Two posts join the lower and upper decks at the tail of a quadcopter, and the antenna's holder hangs on them. Heights are from the lower deck's top face.

- The upper deck's underside is at 21 mm.
- An M3 screw enters each end by 6 mm.
- The holder drops on from above. Its ring has a 6.3 mm bore, and ends at the top in a lip with a 5.0 mm bore and 1.6 mm thick. The lip has to be squeezed between post and upper deck.
- Load: about 8 N of battery weight at full throttle, plus the pull of the screws.
- The post must be easy to grip while its screws are tightened.
- It stands in view, outdoors. Mass counts.
- Quantity: 4,000 a year.

A post with a thread in each end is bar work, so I turn it from 7075-T6 and anodise it. This alloy holds small threads well and is light.

The body is 6 mm in diameter, which leaves 0.15 mm all round in the holder's ring. The top 1.5 mm is turned down to 4.8 mm. That makes a shoulder 0.6 mm wide for the lip. The lip is 1.6 mm thick, so the upper deck squeezes it by 0.1 mm before it meets the post.

The foot, and a band below that shoulder, keep the full 6 mm for the knurl that gives the grip. Between them the post is waisted to 4.8 mm to save weight. Round an M3 thread that still leaves a 0.9 mm wall and 11 mm² of metal, under 1 MPa at 8 N. The screws load the post far more. Tightened to 0.6 N m, an M3 screw pulls with about 1 kN, which puts about 110 MPa on the 9 mm² end face at the top. The alloy yields at about 500 MPa, so the post holds.

Each thread is 7.5 mm deep for 6 mm of screw, in a hole drilled 9 mm deep. The two drillings don't meet.

CAD program (FreeCAD, mm):

```python
"""Tail standoff."""

import math
import FreeCAD as App
import Part
from FreeCAD import Vector

M3 = 3
M3_DRILL = 2.5
ARM_T = 5
REAR_T = 2
NOSE_POST_H = 28
POST_H = NOSE_POST_H - ARM_T - REAR_T
POST_D, POST_WAIST, POST_KNURL, POST_NECK, POST_EDGE = 6, 4.8, 5.2, 0.6, 0.2
POST_THREAD, POST_DRILLED = 7.5, 9
LIP_T = 1.5


def turned(profile):
    """A solid about z from its half section (radius, z)."""
    points = [Vector(r, 0, z) for r, z in profile]
    face = Part.Face(Part.makePolygon(points + points[:1]))
    return face.revolve(Vector(0, 0, 0), Vector(0, 0, 1), 360)


def drilled(d, deep):
    """The room that a 140 degree drill leaves, down from z = 0."""
    return turned([(0, 0), (d / 2, 0), (d / 2, -deep), (0, -deep - d / 2 * math.tan(math.radians(20)))])


def standoff(length):
    end, waist = POST_D / 2, POST_WAIST / 2
    half = [(end - POST_EDGE, 0), (end, POST_EDGE), (end, POST_KNURL), (waist, POST_KNURL + POST_NECK)]  # both ends are knurled
    post = turned([(0, 0), *half, *((r, length - z) for r, z in reversed(half)), (0, length)])
    tools = [
        drilled(M3_DRILL, POST_DRILLED),
        Part.makeCylinder(M3 / 2, POST_THREAD, Vector(0, 0, -POST_THREAD)),
        Part.makeCone(M3 / 2, M3 / 2 + POST_EDGE, POST_EDGE, Vector(0, 0, -POST_EDGE)),
    ]
    for tool in tools:
        post = post.cut(tool.translated(Vector(0, 0, length)))
        post = post.cut(tool.rotated(Vector(0, 0, 0), Vector(1, 0, 0), 180))
    return post


def ring(bore, d, high):
    return Part.makeCylinder(d / 2, high).cut(Part.makeCylinder(bore / 2, high))


post = standoff(POST_H)
lip = ring(POST_WAIST, POST_D + 1, LIP_T)
post = post.cut(lip.translated(Vector(0, 0, POST_H - LIP_T)))  # shoulder for the antenna holder

result = post.removeSplitter()
Part.show(result)
```
